Where a robot's cable harness rises from the turret floor toward a swinging link, it needs a fixed point to flex from. The harness is 48 mm thick and held by a bought P-clip on one M6 screw. That screw belongs 255 above the floor, 30 in front of a pair of M6 floor threads set 28 apart, and 10 to the right of their middle, seen from the threads toward the clip. The harness may pull with up to 50 N in any direction. Oil mist and cardboard dust are around; 600 a year are wanted.

One clip high above two screws is a job for an angle of sheet. The bracket is laser-cut from 4 mm S235, 48 wide, and folded once.

The foot is 44 long, with two 6.6 mm holes 14 from its end. That puts the outer face of the upright 30 in front of the screws, where the clip sits. The upright is 270 high, 15 above the clip's screw.

A 50 N pull at 255 mm bends the root with 12.8 N m. The section of 48 × 4 has 128 mm³, so it sees about 100 MPa, under half of the steel's yield. The clip's M6 thread is tapped straight into the sheet, so no nut has to be held behind it.

The model, in CadQuery:

```python
"""Harness bracket. z = 0 is the floor; x runs forward from the back end of the foot, 14 behind the floor screws; y runs to the left from their middle."""

import cadquery as cq

CLEARANCE = {3: 3.4, 4: 4.5, 5: 5.5, 6: 6.6, 8: 9, 10: 11, 12: 13.5, 16: 17.5, 20: 22}

BRACKET_BOLT, BRACKET_LONG = 14, 44  # feet of the harness brackets: their screws from the middle and from the end; their length
BRACKET_FOOT = [(BRACKET_BOLT, s * BRACKET_BOLT) for s in (1, -1)]

THICK, WIDE, HIGH = 4, 48, 270
RADIUS = 4  # inside the bend
HARNESS_CLIP = (255, -10)  # height and y of the clip's M6 thread

inner = BRACKET_LONG - THICK
bend = THICK + RADIUS

bracket = (
    cq.Workplane("XZ")
    .moveTo(0, 0)
    .lineTo(BRACKET_LONG - bend, 0)
    .tangentArcPoint((BRACKET_LONG, bend), relative=False)
    .lineTo(BRACKET_LONG, HIGH)
    .lineTo(inner, HIGH)
    .lineTo(inner, bend)
    .tangentArcPoint((BRACKET_LONG - bend, THICK), relative=False)
    .lineTo(0, THICK)
    .close()
    .extrude(WIDE / 2, both=True)
)

foot_holes = cq.Workplane("XY").pushPoints(BRACKET_FOOT).circle(CLEARANCE[6] / 2).extrude(THICK)

clip_hole = (
    cq.Workplane("YZ", origin=(inner, 0, 0))
    .moveTo(HARNESS_CLIP[1], HARNESS_CLIP[0])
    .circle(6 / 2)
    .extrude(THICK)
)

result = bracket.cut(foot_holes).cut(clip_hole)
```
